This fitting joins the leg of a camera drone to its springy skid and houses a compass. Datum: where the two tube axes cross; z runs up the leg, y along the skid, x outward.
- Leg: 22 mm tube ending at z 22, with a 4.1 mm cross hole along y at z 46. It leans 9° from upright.
- Skid: 16 mm tube, bowed to 2,000 mm radius with its crown at the datum, and a 4.1 mm cross hole along x there. It slides in from one end.
- Compass: 9 × 14 × 7 mm with two corners cut. It goes in from the inner side, one way round only; its 2 mm lead runs up the leg. No magnetic steel nearby.
- Hard landings bring up to 790 N up the leg.
- The ground lies 29 mm below the datum and must not be touched at rest.
- At most 100 mm along the skid, which has to flex.
- Gravel and wet grass. 100 a year.

Two tubes, one of them curved, and a keyed pocket meet in one small body. Printed PA12 makes this without a tool, does not disturb the compass, and is painted.

The skid's bore follows the 2,000 mm bow, so the tube slides in along its own arc. Both bores leave 0.2 mm all round for glue. The leg goes in 36 mm deep; over that surface 790 N shears the glue by only 790 / (π × 22 × 36) = 0.3 MPa. An M4 bolt through each tube backs up the bond, and flat bosses 31 mm apart seat head and nut. Bolts and nuts are stainless steel 316, since plain steel so close would disturb the compass.

The walls round the tubes are 3.3 mm, but the bore is bowed and the sleeve straight, which leaves 2.9 mm under the skid at the sleeve's ends. The compass pocket, which starts 6 mm inward of the skid's axis, leaves 4.2 mm to the skid's bore and 1.8 mm under the end of the leg. The sleeve is 80 mm long, and an 8 mm gusset joins it to the stem. Its underside lies 11.5 mm below the datum, so about 17 mm stay free above the ground.

The compass fits between the skid and the end of the leg, in a pocket with the same two cut corners. A 10 mm hole leads its cable up into the tube.

The part in CadQuery (millimetres):

```python
"""Skid tee. Bonded and bolted to leg and skid. Its keyed pocket holds a compass, 400 mm from the main current."""

import math
import cadquery as cq

CLEAR = {3: 3.4, 4: 4.5}  # clearance holes for M3 and M4
LEAD_IN = 0.8
BOND = 0.2
COMPASS_SIZE, COMPASS_AT = (9, 14, 7), (-6, 0, 15.5)  # in the skid's tee
LEG_D = 22
SOCKET_HOLE = 10
SKID_D = 16
SKID_BOW = 2000
TEE_L, TEE_H, TEE_WALL, TEE_STOP, TEE_BOLT, TEE_FLATS, TEE_GUSSET = 80, 58, 3.5, 22, 46, 31, (8, 38)


def skid_body(d, angle=4):
    """A round bar along the skid's axis: an arc with its crown at the origin."""
    return (
        cq.Workplane("XZ")
        .circle(d / 2)
        .revolve(angle, (0, -SKID_BOW), (1, -SKID_BOW))
        .rotate((0, 0, -SKID_BOW), (1, 0, -SKID_BOW), -angle / 2)
    )


TEE_BOLTS = [cq.Plane.named("XZ", origin=(0, 0, TEE_BOLT)), cq.Plane.named("YZ")]
COMPASS = cq.Plane(origin=COMPASS_AT, xDir=(0, 0, 1), normal=(-1, 0, 0))  # z points to the aircraft's middle


def plug_face(width, length):
    """The keyed face of a plug: two corners are cut."""
    return cq.Sketch().rect(width, length).vertices(">Y").chamfer(width / 4)


stem, sleeve = LEG_D / 2 + TEE_WALL, SKID_D / 2 + TEE_WALL
upright = (
    cq.Workplane("XZ")
    .polyline([(0, 0), (SKID_D / 2, 0), (stem, TEE_STOP / 2), (stem, TEE_H), (0, TEE_H)])
    .close()
    .revolve(360, (0, 0), (0, 1))
)
tee = (
    cq.Workplane("XZ")
    .circle(sleeve)
    .extrude(TEE_L / 2, both=True)
    .union(upright)
    .faces(">Z or <Y or >Y")
    .edges()
    .chamfer(1.5)
)

foot = TEE_L / 2 - 1
head = foot - (TEE_GUSSET[1] - SKID_D / 2) / math.tan(math.radians(48))
gusset = (
    cq.Workplane("YZ")
    .polyline([(-foot, SKID_D / 2), (foot, SKID_D / 2), (head, TEE_GUSSET[1]), (-head, TEE_GUSSET[1])])
    .close()
    .extrude(TEE_GUSSET[0] / 2, both=True)
)
tee = tee.union(gusset)

for bolt in TEE_BOLTS:
    tee = tee.union(cq.Workplane(bolt).circle(5).extrude(TEE_FLATS / 2, both=True))
    tee = tee.cut(cq.Workplane(bolt).circle(CLEAR[4] / 2).extrude(TEE_FLATS / 2, both=True))

top = cq.Workplane("XY", origin=(0, 0, TEE_H))
tee = (
    tee.cut(skid_body(SKID_D + 2 * BOND))
    .copyWorkplane(top)
    .cskHole(LEG_D + 2 * BOND, LEG_D + 2 * LEAD_IN, 90, depth=TEE_H - TEE_STOP)
    .copyWorkplane(top)
    .hole(SOCKET_HOLE, TEE_H - COMPASS_AT[2])
)

pocket = (
    cq.Workplane(COMPASS)
    .placeSketch(plug_face(COMPASS_SIZE[0] + 2 * BOND, COMPASS_SIZE[1] + 2 * BOND))
    .extrude(stem)
)
window = cq.Workplane(COMPASS).rect(COMPASS_SIZE[0] - 3, COMPASS_SIZE[1] - 5).extrude(-9)

result = tee.cut(pocket).cut(window)
```
